Three motor leads, each 1.8 mm thick and side by side, run along the flat top of a quadcopter's 12 mm wide arm and need protection from grass, grit and propeller fragments. Measured from the rotor axis toward the body, the sleeve over the leads' joints ends at 11 mm and the body's deck plate begins at 59.5 mm, where the leads must already be free to climb; the motor's spinning bell reaches out to 14.3 mm with its lower edge 5 mm above the arm. Each craft takes two, which makes 6,000 a year, and an owner must be able to lift the cover off to replace a motor.

The leads need a roof, not a sealed duct, so the cover is an arch with an open underside. It is moulded in smoked polycarbonate, which is tough against flying chips and lets the owner see the leads.

It is 10.6 mm wide, inside the arm's 12 mm. With 1.1 mm walls the inside is 8.4 mm wide at the base and 2.9 mm high, while three leads together take about 5.6 x 1.8 mm. The outside height is 4 mm, because the end near the motor reaches under the bell. That leaves 1 mm for the tape and the running gap: with tape no thicker than 0.2 mm, the cover keeps at least 0.8 mm below the bell.

The length runs from 11.5 to 54 mm from the axis. That clears the joint sleeve by 0.5 mm and leaves 5.5 mm before the deck for the leads to rise.

Sides and ends lean in by 0.1 mm for release. Double-sided tape holds the two lower edges. That is only about 94 mm² of tape, so with tape alone a hard knock could lift the cover. Its end would then meet the spinning bell, which can stall the motor and bring the craft down. So a 2.5 mm cable tie, pulled tight, also goes round cover and arm at the cover's mid-length, about 33 mm from the axis and well clear of the bell. The tie's head sits at the arm's side, and its tail is cut flush so that the propeller can't catch it. The owner snips the tie to take the cover off, and fits fresh tape and a new tie when it goes back.

CAD program (FreeCAD, mm):

```python
"""Front wire cover. Tape and a cable tie at its mid-length hold it on the arm."""

import FreeCAD as App
import Part
from FreeCAD import Vector

FRONT_COVER = -54
COVER_END = -11.5
COVER_W, COVER_H, COVER_WALL = 10.6, 4, 1.1


def figure(points):
    """A polygon on a plane."""
    return Part.Face(Part.makePolygon(points + points[:1]))


start = FRONT_COVER

half, inner, under = COVER_W / 2, COVER_W / 2 - COVER_WALL, COVER_H - COVER_WALL
arch = [(half, 0), (half - 0.1, COVER_H - 1.2), (half - 1.3, COVER_H), (1.3 - half, COVER_H), (0.1 - half, COVER_H - 1.2), (-half, 0),
        (-inner, 0), (0.1 - inner, under - 0.6), (0.7 - inner, under), (inner - 0.7, under), (inner - 0.1, under - 0.6), (inner, 0)]
cover = figure([Vector(start, y, z) for y, z in arch]).extrude(Vector(COVER_END - start, 0, 0))

ends = [(start, 0), (COVER_END, 0), (COVER_END - 0.1, COVER_H), (start + 0.1, COVER_H)]
cover = cover.common(figure([Vector(x, -COVER_W, z) for x, z in ends]).extrude(Vector(0, 2 * COVER_W, 0)))

result = cover.removeSplitter()
Part.show(result)
```
